The rod of a small air cylinder carries the piston's force out to the user's tool. Distances run from its piston end.

- Piston: Ø4 hole, countersunk from Ø5.4 at the rod's end to Ø4 at 1.2 mm. A Ø6 socket has its floor at 3.1 mm. The joint must be airtight and permanent.
- Bearing: 6 H8, covering 13.85 to 17.05 mm with the rod in. The rod moves out 5.3 mm. The cylinder's front face is at 17.4 mm.
- Rod seal: free lip Ø5.5, pushed on over the tool end at assembly.
- Tool: M5 × 0.8 male, with a 4 mm locknut and 4 mm of thread beyond it. The user holds the rod with a 5 mm spanner.

Forces: 113 N push, 85 N pull, and about 230 N pull when a moving load is stopped. Room ends at 35.4 mm. Clean indoor air; 20,000 a year.

I choose 304 stainless because it resists rust without plating and is ductile enough to swage. The rod is turned, its flats are milled, and the sliding length is ground to 5.98 mm.

At the piston end a 4.03 mm spigot presses into the 4 mm hole against a shoulder. Its end is then swaged into the countersink, which locks and seals the joint. The spigot sees 230 / 12.8 = 18 MPa.

The outer shoulder is ramped at 30° down to 5.17 mm. That is under the seal's 5.5 mm lip, so the lip rides up instead of catching. The spanner flats, 5 mm across and 2.5 mm long, run out at the same angle. They start at 17.5 mm, just outside the cylinder, so the seal never works on them.

The thread is 9 mm long. Between it and the shoulder is a 4.4 mm neck with a 0.3 mm radius at the shoulder. Overall length is 31.4 mm.

CAD program (FreeCAD, mm):

```python
"""Piston rod."""

from math import radians, tan
import FreeCAD as App
import Part
from FreeCAD import Vector

ROD = 6
M5 = 5
EDGE = 0.15  # how far either side of the shoulder its edges are looked for
RAMP_ANGLE = 30  # the rod's ramps, which the rod seal slides over
LENGTH = 22
REAR_WALL = 2.5
SEAT_LIP = 0.6
SEAT_GROOVE_W = 0.8
SEAT_DEPTH = SEAT_LIP + SEAT_GROOVE_W
REAR_BUMPER_PROUD = 0.7
PISTON_LENGTH = 4.8
PISTON_HOLE, SOCKET_DEPTH = 4, 0.3  # the socket takes the rod's shoulder
FLARE_D, FLARE_LENGTH = 5.4, 1.2
ROD_D = ROD - 0.02  # f8, running in the bearing's H8
SPIGOT_D = PISTON_HOLE + 0.03  # pressed in, then swaged
SHOULDER_OUT = 3.5
ROD_END, ROD_THREAD = 10.5, 9
NECK_D, NECK_R = 4.4, 0.3
TIP_CHAMFER = 0.5
ROD_RAMP = 0.7
FLATS = 5
FLATS_LENGTH = 2.5
PISTON_AT = REAR_WALL + REAR_BUMPER_PROUD
ROD_AT = PISTON_AT + SEAT_DEPTH
TIP_AT = LENGTH + SHOULDER_OUT + ROD_END
SPIGOT_LENGTH = PISTON_LENGTH - SOCKET_DEPTH - SEAT_DEPTH
ROD_LENGTH = TIP_AT - ROD_AT
ROD_SHOULDER = ROD_LENGTH - ROD_END
SHOULDER_D = ROD_D - 2 * ROD_RAMP * tan(radians(RAMP_ANGLE))


def half_section(*corners):
    """A closed outline of (diameter, z) corners, to revolve about z."""
    points = [Vector(d / 2, 0, z) for d, z in corners]
    return Part.Face(Part.makePolygon(points + points[:1]))


thread_from, flats_from = ROD_LENGTH - ROD_THREAD, ROD_SHOULDER - FLATS_LENGTH
run_out = (ROD - FLATS) / 2 / tan(radians(RAMP_ANGLE))

# swaged spigot, sliding length, seal ramp, neck and thread
section = half_section((0, 0), (FLARE_D, 0), (SPIGOT_D, FLARE_LENGTH), (SPIGOT_D, SPIGOT_LENGTH),
                       (ROD_D, SPIGOT_LENGTH), (ROD_D, ROD_SHOULDER - ROD_RAMP), (SHOULDER_D, ROD_SHOULDER),
                       (NECK_D, ROD_SHOULDER), (NECK_D, thread_from - (M5 - NECK_D) / 2), (M5, thread_from),
                       (M5, ROD_LENGTH - TIP_CHAMFER), (M5 - 2 * TIP_CHAMFER, ROD_LENGTH), (0, ROD_LENGTH))
rod = section.revolve(Vector(0, 0, 0), Vector(0, 0, 1), 360)
shoulder = [e for e in rod.Edges
            if isinstance(e.Curve, Part.Circle) and abs(e.CenterOfMass.z - ROD_SHOULDER) < EDGE]
rod = rod.makeFillet(NECK_R, [min(shoulder, key=lambda e: e.Curve.Radius)])

# spanner flats, which run out in a ramp for the seal's lip
corners = [(FLATS / 2, ROD_SHOULDER), (FLATS / 2, flats_from), (ROD / 2, flats_from - run_out), (ROD / 2, ROD_SHOULDER)]
points = [Vector(x, -ROD / 2, z) for x, z in corners]
flat = Part.Face(Part.makePolygon(points + points[:1])).extrude(Vector(0, ROD, 0))
rod = rod.cut([flat, flat.mirror(Vector(0, 0, 0), Vector(1, 0, 0))])

result = rod
Part.show(result)
```
